We need 1,500 a year of the flexible cover that closes the 24 mm wide slot along the top of a linear slide, while the carriage runs along it at up to 500 mm/s. From the centre of the slot at one end of the 338 mm long body, it lies on two ledges with magnets centred 14.25 mm to each side, between shoulders 15.8 mm to each side, and is clamped at both ends by M4 screws 7.5 mm to each side and 5.5 mm from the end; inside the carriage it rises 6 mm over a flat 36 mm long, through bends of 30 mm radius that take 26 mm of length on each side. It sees dust and light chips, must not be pulled tight, and is bent both ways on every pass.

The magnets ask for a magnetic strip, and a bare surface that is rubbed on every pass asks for a stainless one. Hard-rolled 301 is both, and it is springy enough to come back flat.

Thickness follows from the bends. At 0.1 mm and 30 mm radius the stress is 193,000 x 0.1 / 60 = about 320 MPa, reversed on each pass, which hard 301 stands. Twice the thickness would double it.

The strip is 31 mm wide, so it has 0.3 mm of play to each shoulder and covers both magnets. In place it ends 0.5 mm short of the body at each end. The rise over the carriage uses up about 1.8 mm, so the flat blank is about 338.8 mm long.

It is laser cut and left flat; only the carriage bends it. The four holes are 6 mm for M4 screws. That 1 mm all round lets the strip find its own length and lie flat before it is clamped.

CAD program (FreeCAD, mm):

```python
"""Dust strip. Flat when free, drawn as it lies through the carriage."""

import FreeCAD as App
import Part
from FreeCAD import Vector
from math import cos, radians, sin

CARRIAGE_Y = 68.5
BASE_L = 338
STRIP_W = 31
STRIP_INSET = 0.5
STRIP_T, STRIP_R, STRIP_SLOPE, STRIP_STRAIGHT = 0.1, 30, 25, 0.8  # its way through the carriage
STRIP_HOLE_D = 6  # lets the strip be laid flat before it is clamped
STRIP_RUN = (2 * STRIP_R + STRIP_T) * sin(radians(STRIP_SLOPE)) + STRIP_STRAIGHT * cos(radians(STRIP_SLOPE))
STRIP_RISE = (2 * STRIP_R + STRIP_T) * (1 - cos(radians(STRIP_SLOPE))) + STRIP_STRAIGHT * sin(radians(STRIP_SLOPE))
CLAMP_L = 11
CLAMP_SCREW_X = 7.5
WEB_Y = 18
PRESSER_Y = WEB_Y + STRIP_RUN


def strip_face(lift):
    """The strip's underside (lift 0) or top as edges in the YZ plane; it rises over the carriage."""
    hollow, crown, slope = STRIP_R + STRIP_T - lift, STRIP_R + lift, radians(STRIP_SLOPE)
    edges = [Part.makeLine(Vector(0, CARRIAGE_Y - WEB_Y, STRIP_RISE + lift), Vector(0, CARRIAGE_Y + WEB_Y, STRIP_RISE + lift))]
    for way, end in ((-1, STRIP_INSET), (1, BASE_L - STRIP_INSET)):
        top, foot = Vector(0, CARRIAGE_Y + way * WEB_Y, STRIP_RISE + lift), Vector(0, CARRIAGE_Y + way * PRESSER_Y, lift)
        half_bend = Vector(0, way * sin(slope / 2), cos(slope / 2) - 1)
        bend = Vector(0, way * sin(slope), cos(slope) - 1)
        upper = top + bend * crown
        lower = foot - bend * hollow
        edges += [
            Part.Arc(top, top + half_bend * crown, upper).toShape(),
            Part.makeLine(upper, lower),
            Part.Arc(lower, foot - half_bend * hollow, foot).toShape(),
            Part.makeLine(foot, Vector(0, end, lift)),
        ]
    return edges


edges = strip_face(0) + strip_face(STRIP_T)
for y in (STRIP_INSET, BASE_L - STRIP_INSET):
    edges.append(Part.makeLine(Vector(0, y, 0), Vector(0, y, STRIP_T)))
section = Part.Face(Part.Wire(Part.sortEdges(edges)[0]))
section.translate(Vector(-STRIP_W / 2, 0, 0))
strip = section.extrude(Vector(STRIP_W, 0, 0))

holes = [
    Part.makeCylinder(STRIP_HOLE_D / 2, STRIP_T + 2, Vector(x, y, -1))
    for x in (-CLAMP_SCREW_X, CLAMP_SCREW_X)
    for y in (CLAMP_L / 2, BASE_L - CLAMP_L / 2)
]
strip = strip.cut(holes)

result = strip
Part.show(result)
```
